A pipette's thumb must feel two stops: one at the end of dispensing, and a second 3 mm lower after blow-out. This sprung sleeve makes both. Levels are in mm above the handle's web, on the plunger axis.
- Calibration nut: its flat lower face, Ø10.4 inside, holds the sleeve down at 14.5.
- Stem: Ø10, with a flat shoulder that reaches 4.5 after its stroke and must meet the sleeve there. Below it runs a Ø5.2 shank; a spindle 6.4 over its corners passes at assembly.
- Blow-out spring: Ø15.2 outside, Ø13 inside. It stands on the web and pushes the sleeve up at 13, with 12 N at rest and 16 N when down.
- Web: flat, with a Ø6.8 hole; the sleeve lands on it.
- The surrounding well is Ø15.8 at the web and Ø16.1 at 12.
- The thumb presses with up to 30 N.
- Needed: 50,000 a year.

The sleeve is pushed from above in its middle and from below at its rim, so it is a cup with a flange, hung inside its own spring. That lets the stem's shoulder meet it 8.5 mm below the spring's upper end and saves that much length.

I mould it in acetal, which is stiff and slides easily inside the spring. The floor is 1.5 mm thick and starts 3 mm above the web, so its upper face lies at 4.5 and its lower face gives the blow-out travel. Once it lands, any further force from the thumb goes straight through the floor into the web. The stem bears between Ø6.8 and Ø9.6: 30 N / 36 mm² = 0.8 MPa.

The Ø6.8 hole lets the spindle through. The 1 mm wall is Ø12.4 to 12.6 outside, so it centres the spring with at least 0.2 mm a side. The flange is Ø15.6 and 1.5 mm thick: it covers the spring's wire and still clears the well.

CAD program (CadQuery, mm):

```python
"""Stop sleeve. z = 0 is its lower face, which rests 3 mm above the web.

WEB_H, STEM_H (the stem's shoulder at rest) and SLEEVE_H are heights above the handle's lower face, 90 mm below the web.
"""

import cadquery as cq

STROKE, BLOW_OUT = 8, 3
WEB_H = 90
WEB_HOLE = 6.8
STEM_H = 102.5
SLEEVE_H, SLEEVE_L, SLEEVE_FLANGE = WEB_H + BLOW_OUT, 11.5, 1.5
SLEEVE_FLOOR = STEM_H - STROKE - SLEEVE_H

hole, under = WEB_HOLE / 2, SLEEVE_L - SLEEVE_FLANGE
sleeve = (
    cq.Workplane("XZ")
    .polyline([
        (hole, 0), (6.2, 0), (6.3, under), (7.8, under),
        (7.8, SLEEVE_L), (5.3, SLEEVE_L), (5.2, SLEEVE_FLOOR), (hole, SLEEVE_FLOOR),
    ])
    .close()
    .revolve(360, (0, 0, 0), (0, 1, 0))
)
sleeve = sleeve.edges("%CIRCLE").filter(lambda e: abs(e.radius() - 6.3) < 1e-4).fillet(0.2)
sleeve = sleeve.edges("%CIRCLE").filter(lambda e: abs(e.radius() - 5.2) < 1e-4).fillet(0.3)

result = sleeve
```
